- The part closes the rear end of an air cylinder at up to 1 MPa and lets the air in that extends the rod.
- Datum: z = 0 where the tube seats, z pointing away from the tube.
- Tube: 50 mm bore, 55 mm outside, sealed on this part by a 47.5 x 1.5 mm O-ring. The piston stops on this part at z = -5.
- Rod end at full retraction: a 26 mm cushion ring up to z = 19, then a nut 20.8 mm over its corners, then thread up to z = 31.5. The ring passes a 33 x 3.7 mm lip seal.
- Four M8 tie rods on a 52 mm square end at z = 33.5; each takes a 2 mm washer and a 6.8 mm nut and pulls 4.7 kN.
- G3/8 fitting on top at z = 13, on a flat 23 mm land.
- An M5 x 0.5 needle screw for the cushion sits in one side at z = 9, in an 8 mm bore.
- Room: 85 mm square. 3,000 a year.

The rod's end sets the depth. It reaches z = 31.5, so the 29 mm chamber runs to 32.5, and a round boss behind the 30 mm cover closes it with 3.5 mm of metal. Making the whole cover that deep would only add weight.

The tie rod nuts bear on a 15 mm lug plate between z = 7 and 22. With washer and nut on, 2.7 mm of thread still shows. Port and needle get rounded bosses that grow out of the plate, so the rest of the cover's front can stay slim.

Gravity die casting in A356 suits these heavy sections at 3,000 a year. Pockets in the rear face thin the four arms, each as deep as its neighbour allows: 6 mm behind the port, 14 behind the needle, and 19 on the two free sides. That leaves about 3 mm of wall to either bore. Spigot, chamber and seal groove are turned, and the port face is milled flat.

The model, in FreeCAD:

```python
"""Head cover. y points up, to the port.

EXTEND_PORT's 211 and REAR_NEEDLE_AT are stations along the whole cylinder, where this cover's z = 0 lies at HEAD_AT, 198.
"""

import math

import FreeCAD as App
import Part
from FreeCAD import Vector

ROD_D = 20
SIDE, TIE_SQUARE = 70, 52
FRONT_L, ROD_COVER_L, TUBE_L, HEAD_L = 53, 55, 90, 30
TUBE_AT = FRONT_L + ROD_COVER_L
HEAD_AT = TUBE_AT + TUBE_L
LEAD = 0.5
M5_FINE = (5, 0.5, 4.5)
G3_8 = (16.66, 1.337, 15.25)
ARM_W = 32
COLLAR_D = 57
TIE_HOLE_D = 8.5
EXTEND_PORT = (G3_8, 211, 0, 23, 11.5, 14)
AIR_WAY_D = 9
CAST_R = 1.5
SPIGOT_D, SPIGOT_L = 49.9, 5
GASKET_GROOVE_D, GASKET_GROOVE_W, GASKET_LAND = 47.6, 2, 1.2
CUSHION_BORE, CUSHION_GROOVE_D, CUSHION_GROOVE_W, CUSHION_LIP = 29, 33, 4, 1.5
REAR_NEEDLE_AT = 207
NEEDLE_BORE, NEEDLE_BORE_FLOOR, NEEDLE_THREAD_END, NEEDLE_SEAT, NEEDLE_SEAT_D = 8, 26, 18.5, 16, 2.5  # bore and seat are diameters, the three between them radii from the rod's axis
BLEED_D, BLEED_R = 1.5, 18.2
PLATE_FROM, PLATE_TO, PLATE_SIDE, PLATE_R = 7, 22, 69, 8.5
HEAD_PARTING, HEAD_DRAFT, HEAD_EDGE = 8.5, 1, 1.2
PORT_BOSS_D, NEEDLE_BOSS_D, BOSS_BLEND, HEAD_PORT_FACE = 25, 14, 4, 34.6
TAIL_D, TAIL_L = 40, 6
HEAD_POCKET_W, HEAD_POCKET_IN, HEAD_POCKET_OUT = 26, 21, 31.5
HEAD_POCKET_DEPTHS = (6, 14, 19, 19)  # port side, needle side, bottom, far side
HEAD_CHAMBER_END = 32.5
TIE_POINTS = [(x * TIE_SQUARE / 2, y * TIE_SQUARE / 2) for x, y in ((-1, 1), (1, 1), (1, -1), (-1, -1))]


def turned(points):
    """The solid of a half section through (radius, z) points, revolved about z."""
    corners = [Vector(r, 0, z) for r, z in points]
    face = Part.Face(Part.makePolygon(corners + corners[:1]))
    return face.revolve(Vector(0, 0, 0), Vector(0, 0, 1), 360)


def groove(top_d, root_d, start, width):
    """The corners of a square groove, from start onward."""
    return [(top_d / 2, start), (root_d / 2, start), (root_d / 2, start + width), (top_d / 2, start + width)]


def rectangle(length, width, radius, x=0, y=0):
    """The (x, y, rounding) corners of a rectangle about a point, counterclockwise."""
    a, b = length / 2, width / 2
    return [(x + a, y - b, radius), (x + a, y + b, radius), (x - a, y + b, radius), (x - a, y - b, radius)]


def outline(corners, z, inset):
    """The wire round square, rounded corners given counterclockwise, moved inward by the inset."""
    arcs = []
    for k, (x, y, rounding) in enumerate(corners):
        corner = Vector(x, y, z)
        before, after = corners[k - 1], corners[(k + 1) % len(corners)]
        back = (Vector(before[0], before[1], z) - corner).normalize()
        ahead = (Vector(after[0], after[1], z) - corner).normalize()
        diagonal = back + ahead
        # Inner corners grow where outer corners shrink
        shift = inset * math.copysign(1, ahead.cross(back).z)
        radius = rounding - shift
        corner = corner + diagonal * shift
        arcs.append((corner + back * radius, corner + diagonal * (radius * (1 - math.sqrt(0.5))), corner + ahead * radius))
    edges = []
    for k, arc in enumerate(arcs):
        edges.append(Part.Arc(*arc).toShape())
        edges.append(Part.LineSegment(arc[2], arcs[(k + 1) % len(arcs)][0]).toShape())
    return Part.Wire(edges)


def drafted(corners, start, end, draft, inset=0):
    """A drafted block from one height to another; the inset is that at its start."""
    end_inset = inset + abs(end - start) * math.tan(math.radians(draft))
    return Part.makeLoft([outline(corners, start, inset), outline(corners, end, end_inset)], True, True)


def edges_at(shape, z):
    """The edges that lie at a height."""
    return [e for e in shape.Edges if all(abs(v.Z - z) < 0.01 for v in e.Vertexes)]


def port_hole(port, z, way_d, way_end):
    """Thread, tapping hole and air way of a port."""
    (major, _, core), _, x, _, tapped, drilled = port
    up = Vector(0, 1, 0)
    return [
        Part.makeCylinder(major / 2, 2 * tapped, Vector(x, HEAD_PORT_FACE - tapped, z), up),
        Part.makeCylinder(core / 2, drilled, Vector(x, HEAD_PORT_FACE - drilled, z), up),
        Part.makeCylinder(way_d / 2, HEAD_PORT_FACE - way_end, Vector(x, way_end, z), up),
    ]


def needle_hole(z, side, spigot_face):
    """Bore, thread, chamber and seat of a cushion needle, and the bleed hole from the spigot's face."""
    out = Vector(-1, 0, 0)
    hole = []
    for d, floor in ((NEEDLE_BORE, NEEDLE_BORE_FLOOR), (M5_FINE[0], NEEDLE_THREAD_END), (M5_FINE[2], NEEDLE_SEAT), (NEEDLE_SEAT_D, ROD_D / 2)):
        hole.append(Part.makeCylinder(d / 2, SIDE / 2, Vector(-floor, 0, z), out))
    hole.append(Part.makeCone(NEEDLE_BORE / 2, NEEDLE_BORE / 2 + 2 * LEAD, 2 * LEAD, Vector(LEAD - side, 0, z), out))
    hole.append(Part.makeCylinder(BLEED_D / 2, z - spigot_face, Vector(-BLEED_R, 0, spigot_face)))
    return hole


def tie_holes(face, depth):
    """Four clearance holes, countersunk at the face where the tie rods enter."""
    radius, lead = TIE_HOLE_D / 2, math.copysign(LEAD, depth)
    hole = turned([(0, face), (radius + LEAD, face), (radius, face + lead), (radius, face + depth), (0, face + depth)])
    return [hole.translated(Vector(x, y, 0)) for x, y in TIE_POINTS]


def arm_pocket(z, angle, width, inner, outer, depth):
    """A coring pocket in one arm of a cover's end face."""
    pocket = drafted(rectangle(outer - inner, width, 2.5, (inner + outer) / 2), z, z - depth, 3)
    pocket = pocket.makeFillet(1, edges_at(pocket, z - depth))
    return pocket.rotated(Vector(0, 0, 0), Vector(0, 0, 1), angle)


def spigot(seat, way):
    """A tube spigot from its end to the tube's seat."""
    return [(SPIGOT_D / 2 - 0.3, seat + way * SPIGOT_L), (SPIGOT_D / 2, seat + way * (SPIGOT_L - 0.8)), (SPIGOT_D / 2, seat)]


def head_boss(z, d, angle):
    """The round front of a boss with its axis at z, blended into the lug plate's front; angle turns it from the port's side."""
    radius, half = d / 2, (ARM_W - 4) / 2
    axis = Vector(0, 0, z)
    drop = z - PLATE_FROM + BOSS_BLEND
    across = math.sqrt((radius + BOSS_BLEND) ** 2 - drop ** 2)
    blends = []
    for way in (-1, 1):
        centre = Vector(way * across, 0, -drop)
        start = centre + Vector(0, 0, BOSS_BLEND)
        touch = centre * (radius / (radius + BOSS_BLEND))
        middle = centre + ((start - centre) + (touch - centre)).normalize() * BOSS_BLEND
        blends.append((axis + start, axis + middle, axis + touch))
    left, right = blends
    edges = [
        Part.Arc(*left).toShape(),
        Part.Arc(left[2], Vector(0, 0, z - radius), right[2]).toShape(),
        Part.Arc(right[2], right[1], right[0]).toShape(),
    ]
    edges += Part.makePolygon([
        right[0],
        Vector(half, 0, PLATE_FROM),
        Vector(half, 0, z),
        Vector(-half, 0, z),
        Vector(-half, 0, PLATE_FROM),
        left[0],
    ]).Edges
    boss = Part.Face(Part.Wire(edges)).extrude(Vector(0, SIDE, 0))
    return boss.rotated(Vector(0, 0, 0), Vector(0, 0, 1), angle)


def at_collar(edge):
    """Whether an edge runs round the collar, above its end."""
    middle = edge.valueAt((edge.FirstParameter + edge.LastParameter) / 2)
    points = [v.Point for v in edge.Vertexes] + [middle]
    return (
        middle.z > 0.1
        and all(abs(math.hypot(p.x, p.y) - COLLAR_D / 2) < 0.4 for p in points)
        and not isinstance(edge.Curve, Part.Line)
    )


def head_cover_skin():
    """The outside of the head cover: collar, lug plate, four arms with their pockets, bosses, tail and the milled port face."""
    port, needle = EXTEND_PORT[1] - HEAD_AT, REAR_NEEDLE_AT - HEAD_AT
    room = (TIE_SQUARE - ARM_W) / 2
    a, b = SIDE / 2, ARM_W / 2
    cross = [
        (a, -b, 1.5), (a, b, 1.5), (b, b, room),
        (b, a, 1.5), (-b, a, 1.5), (-b, b, room),
        (-a, b, 1.5), (-a, -b, 1.5), (-b, -b, room),
        (-b, -a, 1.5), (b, -a, 1.5), (b, -b, room),
    ]
    arms = drafted(cross, HEAD_PARTING, HEAD_L, HEAD_DRAFT)
    arms = arms.makeFillet(0.8, edges_at(arms, HEAD_L))

    front = Part.makeBox(2 * SIDE, 2 * SIDE, HEAD_L, Vector(-SIDE, -SIDE, PLATE_FROM))
    front = front.fuse(head_boss(port, PORT_BOSS_D, 0)).removeSplitter()
    front = front.fuse(head_boss(needle, NEEDLE_BOSS_D, 90)).removeSplitter()
    front = front.common(drafted(cross, HEAD_PARTING, 0, 2 * HEAD_DRAFT)).removeSplitter()
    front = front.makeFillet(HEAD_EDGE, [
        e for e in front.Edges
        if all(v.Z < PLATE_FROM + 0.01 and max(abs(v.X), abs(v.Y)) > SIDE / 2 - 1 for v in e.Vertexes)
    ])
    arms = arms.fuse(front).removeSplitter()

    # The four corner recesses, round the tie rod nuts
    lean = (PLATE_TO - HEAD_PARTING) * math.tan(math.radians(HEAD_DRAFT))
    middle = (ARM_W + 3 * room) / 2
    recesses = []
    for x, y in ((-1, 1), (1, 1), (1, -1), (-1, -1)):
        corners = rectangle(3 * room, 3 * room, room, x * middle, y * middle)
        recess = drafted(corners, PLATE_TO, HEAD_PARTING + HEAD_L, -HEAD_DRAFT, -lean)
        recesses.append(recess.makeFillet(CAST_R, edges_at(recess, PLATE_TO)))

    plate = rectangle(PLATE_SIDE, PLATE_SIDE, PLATE_R)
    skin = drafted(plate, HEAD_PARTING, PLATE_TO, HEAD_DRAFT)
    skin = skin.fuse(drafted(plate, HEAD_PARTING, PLATE_FROM, 2 * HEAD_DRAFT)).removeSplitter()
    skin = skin.makeFillet(HEAD_EDGE, edges_at(skin, PLATE_FROM) + edges_at(skin, PLATE_TO))
    # Coves between the plate and the arms
    top_inset = lean + HEAD_EDGE * math.tan(math.radians(45 - HEAD_DRAFT / 2))
    skin = skin.fuse(drafted(plate, PLATE_TO, PLATE_TO + CAST_R - 0.1, 45, top_inset)).removeSplitter()
    skin = skin.cut(recesses).removeSplitter()
    skin = skin.fuse(arms).removeSplitter()

    skin = skin.fuse(Part.makeCone(COLLAR_D / 2, COLLAR_D / 2 + 0.3, HEAD_PARTING)).removeSplitter()
    skin = skin.makeFillet(CAST_R, [e for e in skin.Edges if at_collar(e)])

    skin = skin.fuse(Part.makeCone(TAIL_D / 2, TAIL_D / 2 - 0.2, TAIL_L, Vector(0, 0, HEAD_L))).removeSplitter()
    skin = skin.makeFillet(0.8, [
        e for e in edges_at(skin, HEAD_L)
        if all(abs(math.hypot(v.X, v.Y) - TAIL_D / 2) < 0.01 for v in e.Vertexes)
    ])
    skin = skin.makeFillet(CAST_R, edges_at(skin, HEAD_L + TAIL_L))

    for k, depth in enumerate(HEAD_POCKET_DEPTHS):
        skin = skin.cut(arm_pocket(HEAD_L, 90 + 90 * k, HEAD_POCKET_W, HEAD_POCKET_IN, HEAD_POCKET_OUT, depth))
    return skin.cut(Part.makeBox(2 * SIDE, SIDE, 2 * SIDE, Vector(-SIDE, HEAD_PORT_FACE, -SIDE)))


cover = head_cover_skin()
nose = spigot(0, -1)
gasket = groove(SPIGOT_D, GASKET_GROOVE_D, -GASKET_LAND - GASKET_GROOVE_W, GASKET_GROOVE_W)
cover = cover.fuse(turned([(0, -SPIGOT_L), *nose[:2], *gasket, nose[2], (0, 0)])).removeSplitter()
cover = cover.cut(Part.makeCylinder(CUSHION_BORE / 2, SPIGOT_L + HEAD_CHAMBER_END, Vector(0, 0, -SPIGOT_L)))
cover = cover.cut(Part.makeCylinder(CUSHION_GROOVE_D / 2, CUSHION_GROOVE_W, Vector(0, 0, CUSHION_LIP - SPIGOT_L)))
cover = cover.cut(tie_holes(PLATE_FROM, HEAD_L))
for tool in port_hole(EXTEND_PORT, EXTEND_PORT[1] - HEAD_AT, AIR_WAY_D, ROD_D / 2):
    cover = cover.cut(tool)
for tool in needle_hole(REAR_NEEDLE_AT - HEAD_AT, SIDE / 2, -SPIGOT_L):
    cover = cover.cut(tool)

result = cover.removeSplitter()
Part.show(result)
```
